Plant air enters a machine through a hand valve on the side of its post. We need the piece that holds this valve upright.

- Datum: the post's flat face, and the level on which the valve's hexagon rests.
- The valve's axis is vertical, 24 mm out from the face. Its G3/8 spigot (16.7 mm across) points down and is 15 mm long. A fitting with a 22 mm hexagon screws on from below and clamps the valve; it is 32 mm long.
- The post has two M6 threads, 12 mm to either side of the valve's axis and 36 mm below the datum level. Button-head screws are used.
- Pushing a coupler on presses down with 150 N.
- Dusty room, indoors.
- Yearly need: 80.

An L does the job: one leg on the post, one shelf under the valve. It is laser-cut from 3 mm DC01 with all its holes and bent once, which needs no tooling.

The shelf has a 17 mm hole, 24 mm out, for the spigot. At 3 mm thick it leaves 12 mm of the spigot for the fitting's thread. It reaches 42 mm out, so the hexagons above and below bear on it all round. The upright leg is 48 mm long and takes the screws in 6.6 mm holes, just below the end of the fitting, where a key still reaches them.

The width is 44 mm. Pushing with 150 N, 21 mm from the upright leg, bends a 44 x 3 section with 48 MPa, which soft sheet bears. The inside bend radius is 3 mm, equal to the thickness.

The model, in FreeCAD:

```python
"""Inlet bracket."""

import math

import FreeCAD as App
import Part
from FreeCAD import Vector

CLEAR = {3: 3.4, 4: 4.5, 5: 5.5, 6: 6.6, 8: 9, 10: 11, 12: 13.5, 16: 17.5}  # screw: its clearance hole
INLET_OUT = 24
BRACKET_T, BRACKET_R, BRACKET_W, BRACKET_OUT, BRACKET_DOWN, BRACKET_HOLE = 3, 3, 44, 42, 48, 17
BRACKET_SCREWS = [(y, -36) for y in (-12, 12)]


def at(x, z):
    return Vector(x, -BRACKET_W / 2, z)


def bend(radius):
    """The quarter arc of the bend, from the top leg to the upright one."""
    c = BRACKET_R + BRACKET_T
    d = radius * math.sqrt(0.5)
    return Part.Arc(at(c, radius - c), at(c - d, d - c), at(c - radius, -c)).toShape()


c = BRACKET_R + BRACKET_T
side = Part.Wire([
    Part.LineSegment(at(c, 0), at(BRACKET_OUT, 0)).toShape(),
    Part.LineSegment(at(BRACKET_OUT, 0), at(BRACKET_OUT, -BRACKET_T)).toShape(),
    Part.LineSegment(at(BRACKET_OUT, -BRACKET_T), at(c, -BRACKET_T)).toShape(),
    bend(BRACKET_R),
    Part.LineSegment(at(BRACKET_T, -c), at(BRACKET_T, -BRACKET_DOWN)).toShape(),
    Part.LineSegment(at(BRACKET_T, -BRACKET_DOWN), at(0, -BRACKET_DOWN)).toShape(),
    Part.LineSegment(at(0, -BRACKET_DOWN), at(0, -c)).toShape(),
    bend(BRACKET_R + BRACKET_T),
])
bracket = Part.Face(side).extrude(Vector(0, BRACKET_W, 0))

holes = [Part.makeCylinder(BRACKET_HOLE / 2, BRACKET_T + 2, Vector(INLET_OUT, 0, -BRACKET_T - 1))]
for y, z in BRACKET_SCREWS:
    holes.append(Part.makeCylinder(CLEAR[6] / 2, BRACKET_T + 2, Vector(-1, y, z), Vector(1, 0, 0)))
bracket = bracket.cut(holes)

result = bracket
Part.show(result)
```
